Turned by finger and thumb with about 50 N mm, this screw makes the fine setting of a theodolite's motions by drawing a brass nut toward a brass post or pushing it away. From the post's middle as datum, the post is 5.2 mm thick with a 3.5 mm bore; on its nut side sit a disc spring, 0.38 mm high as fitted and pressing with 80 N, and a 7 mm sleeve tapped M3 x 0.5 that must be able to run up against it, and the nut, also M3 x 0.5 and 6.3 mm long, stands 25.5 to 26.4 mm away and moves out to 33.5 mm. The face that carries the post lies 9.5 mm from the screw's axis; 300 are needed a year, for use outdoors.

The screw runs in brass, so I make it of phosphor bronze, which wears well against it and doesn't rust. The thread reaches 37 mm from the post's middle. The nut's far face gets to 36.7 mm, so it stays fully engaged.

A journal of 3.45 mm turns in the post, against a 4.5 mm shoulder on the knob's side. The journal is only 4 mm long and ends inside the post. The sleeve can therefore be screwed on until the spring presses, which a journal reaching out past the spring would prevent.

The milled knob is 18 mm across and clears the face beneath by 0.5 mm. It starts 14 mm from the post's middle, so fingers get round it. At 50 N mm the rim needs under 6 N.

Knob, journal and thread are one piece from bar. The thread is slender, so it is turned and cut in three lengths, each while the bar behind it is still thick.

The part in CadQuery (millimetres):

```python
"""Tangent screw. Its journal ends inside the post, so that the sleeve can be run up against the spring."""

import cadquery as cq

PLAY = 0.05  # running fits, on the diameter
PITCH = {1.6: 0.35, 2: 0.4, 2.5: 0.45, 3: 0.5, 4: 0.7}
POST_FLAT = 2.6
KNOB_D, KNOB_AT, KNOB_T, KNOB_BOSS, KNOB_DIMPLE = 18, 14, 3, (7, 0.3), 1.2
TANGENT_TIP = 37
JOURNAL_D = 3.5
JOURNAL_L = 4
SLEEVE_D = 4.5
THREAD_D = 3
SLEEVE_R, RIM_R = 1, 0.7  # fillets under the knob and on its rim


def stud(d, shoulder, length, pitch=None):
    """Corners (radius, z) of a thread that hangs under a shoulder, from its tip up to its relief."""
    pitch = pitch or PITCH[d]
    root, tip, relief = d - 1.4 * pitch, shoulder - length, shoulder - max(1, 2 * pitch)
    return [
        (root / 2, tip),
        (d / 2, tip + 0.7 * pitch),
        (d / 2, relief),
        (root / 2, relief),
        (root / 2, shoulder),
    ]


journal, face = POST_FLAT - JOURNAL_L, KNOB_AT + KNOB_T
boss, top = KNOB_BOSS[0], face + KNOB_BOSS[1]
middle = (KNOB_AT + face) / 2
journal_r = (JOURNAL_D - PLAY) / 2

screw = (
    cq.Workplane("XZ")
    .moveTo(0, -TANGENT_TIP)
    .polyline(stud(THREAD_D, journal, TANGENT_TIP + journal), includeCurrent=True)
    .lineTo(journal_r, journal)
    .lineTo(journal_r, POST_FLAT)
    .lineTo(SLEEVE_D / 2, POST_FLAT)
    .lineTo(SLEEVE_D / 2, KNOB_AT - SLEEVE_R)
    .tangentArcPoint((SLEEVE_R, SLEEVE_R), relative=True)
    # a milled rim with two beads, from below
    .lineTo(KNOB_D / 2 - RIM_R, KNOB_AT)
    .tangentArcPoint((RIM_R, RIM_R), relative=True)
    .lineTo(KNOB_D / 2, middle - 0.4)
    .lineTo(KNOB_D / 2 - 0.4, middle - 0.4)
    .lineTo(KNOB_D / 2 - 0.4, middle + 0.4)
    .lineTo(KNOB_D / 2, middle + 0.4)
    .lineTo(KNOB_D / 2, face - RIM_R)
    .tangentArcPoint((-RIM_R, RIM_R), relative=True)
    # boss and dimple
    .lineTo((boss + 1) / 2, face)
    .lineTo(boss / 2, top)
    .lineTo(KNOB_DIMPLE / 2, top)
    .lineTo(0, top - KNOB_DIMPLE / 2)
    .close()
    .revolve(360, (0, 0, 0), (0, 1, 0))
)

result = screw
```
